The nose camera of a small quadcopter is held between two side pieces. Please design the left one; 500 a year are needed.

Datum: the axis of the left front post, at the top of the base plate. The post is a hexagon, 3.5 mm across flats and 3.98 mm over its rounded edges, and may stand at any angle. It is 25 mm long between two flat plates, which are screwed against its ends. The camera is 14 mm wide and its middle plane lies 10 mm inboard of the post. Its M2 side screw, which is also the tilt axis, lies 15 mm aft of the post and 15.7 mm up. Outboard of the piece stands a round foam guard, 13.5 mm high. At its nearest, 18.9 mm aft of the post, it reaches 0.76 mm inboard of the post's axis.

The user sets the tilt by hand, and it must then stay put. The piece has to come off with the top plate, without screws of its own, and must not rattle in flight.

With no screws allowed, the post and the two plates must do the holding. Two sleeves, each 5 mm high, slide over the post. Their bores are round and reamed to 4 mm, so they ride on the hexagon's edges with 0.02 mm of play however it is turned.

The cheek is 25.1 mm high, 0.1 mm more than the post. The plates therefore clamp it, and the fork between the sleeves and the pivot gives a little.

A web 2 mm thick carries the pivot. Its inner face is 2.9 mm inboard of the post axis, which leaves 0.1 mm beside the camera. Its outer face passes the foam guard with 0.14 mm to spare, so the web cannot grow thicker there. The screw passes a 2.2 mm hole with a shallow seat 4.2 mm across, and its friction holds the tilt. The web is rounded to 5.8 mm radius about the pivot.

PA12 powder printing suits 500 a year: the sleeves lie square to the cross hole, so a mould would need a side action whichever way it opened. Printing holds only about 0.3 mm either way, three times the 0.1 mm that the clamping rests on. The program gives finished sizes, so the print file needs 3.5 mm bores and 0.4 mm more height at the upper end. The bores are then drilled to 3.8 mm and reamed, and that end is rubbed down until the cheek stands 0.1 mm taller than a post of the same batch. The cross hole may print as small as 1.9 mm, so a 2.2 mm drill is run through it. A web whose outer face prints 0.3 mm too far out uses up the 0.14 mm beside the guard and presses the foam in by 0.16 mm, which the foam takes.

The part in CadQuery (millimetres):

```python
"""Left cheek. About the axis of its standoff, with its foot at z = 0, drawn 0.05 below the top of the base plate; +y is aft, -x inboard. Two sleeves carry a forked web with the camera's pivot."""

import math
import cadquery as cq

PRINTED_CLEAR = 2.2
HEAD_H = 1.3
LEAD_IN = 0.3  # chamfer at the lower mouth of each sleeve
BOTTOM_T = 1.5
STANDOFF_LENGTH = 25
BOTTOM_Z = HEAD_H
DECK_Z = BOTTOM_Z + BOTTOM_T
STANDOFF_X = 10
NOSE_Y = -47.5
SLEEVE_BORE = 4  # a round sleeve rides on the standoff's six edges with 0.02 of play, however the hexagon is turned
CAMERA_W, CAMERA_PLAY = 14, 0.2
CHEEK_T = 2
SLEEVE_D, SLEEVE_H = 7, 5
CHEEK_NIP = 0.1  # the cheek is this much taller than the standoffs; the plates clamp it and its fork springs
CHEEK_H = STANDOFF_LENGTH + CHEEK_NIP
CHEEK_Z = DECK_Z - CHEEK_NIP / 2
PIVOT_Y, PIVOT_Z, PIVOT_BOSS_R = -32.5, 18.5, 5.8
PIVOT_SEAT_D, PIVOT_SEAT_DEPTH = 4.2, 0.5
FORK_Y, FORK_Z, FORK_R, FORK_ROOT = -37.5, 15.5, 2, 3
WEB_FOOT = 7.5  # length of the web's edge on the bottom plate


def polar(radius, angle):
    return cq.Vector(radius * math.cos(math.radians(angle)), radius * math.sin(math.radians(angle)))


pivot = cq.Vector(PIVOT_Y - NOSE_Y, PIVOT_Z - CHEEK_Z)
inner = (CAMERA_W + CAMERA_PLAY) / 2 - STANDOFF_X
upper = CHEEK_H - SLEEVE_H


def tangent(start, side):
    away = cq.Vector(*start) - pivot
    return pivot + polar(PIVOT_BOSS_R, math.degrees(math.atan2(away.y, away.x) + side * math.acos(PIVOT_BOSS_R / away.Length)))


boss_top = tangent((FORK_ROOT, CHEEK_H), -1)
boss_foot = tangent((WEB_FOOT, 0), 1)
fork = (FORK_Y - NOSE_Y, FORK_Z - CHEEK_Z)

web = (
    cq.Workplane("YZ", origin=(inner, 0, 0))
    .moveTo(boss_top.x, boss_top.y)
    .lineTo(FORK_ROOT, CHEEK_H)
    .lineTo(0, CHEEK_H)
    .lineTo(0, upper)
    .lineTo(FORK_ROOT, upper)
    .lineTo(*fork)
    .lineTo(FORK_ROOT, SLEEVE_H)
    .lineTo(0, SLEEVE_H)
    .lineTo(0, 0)
    .lineTo(WEB_FOOT, 0)
    .lineTo(boss_foot.x, boss_foot.y)
    .threePointArc((pivot.x + PIVOT_BOSS_R, pivot.y), (boss_top.x, boss_top.y))
    .close()
    .extrude(CHEEK_T)
    .edges(cq.selectors.NearestToPointSelector((inner + CHEEK_T / 2, *fork)))
    .fillet(FORK_R)
)

sleeve = cq.Workplane("XY").circle(SLEEVE_D / 2).extrude(SLEEVE_H)
bore = (
    cq.Workplane("XZ")
    .moveTo(0, 0)
    .lineTo(SLEEVE_BORE / 2 + LEAD_IN, 0)
    .lineTo(SLEEVE_BORE / 2, LEAD_IN)
    .lineTo(SLEEVE_BORE / 2, SLEEVE_H)
    .lineTo(0, SLEEVE_H)
    .close()
    .revolve(360, (0, 0, 0), (0, 1, 0))
)

cheek = (
    web.union(sleeve)
    .union(sleeve.translate((0, 0, upper)))
    .cut(bore)
    .cut(bore.translate((0, 0, upper)))
    .copyWorkplane(cq.Workplane("YZ", origin=(inner + CHEEK_T, 0, 0)))
    .pushPoints([(pivot.x, pivot.y)])
    .cboreHole(PRINTED_CLEAR, PIVOT_SEAT_D, PIVOT_SEAT_DEPTH)
)

result = cheek
```
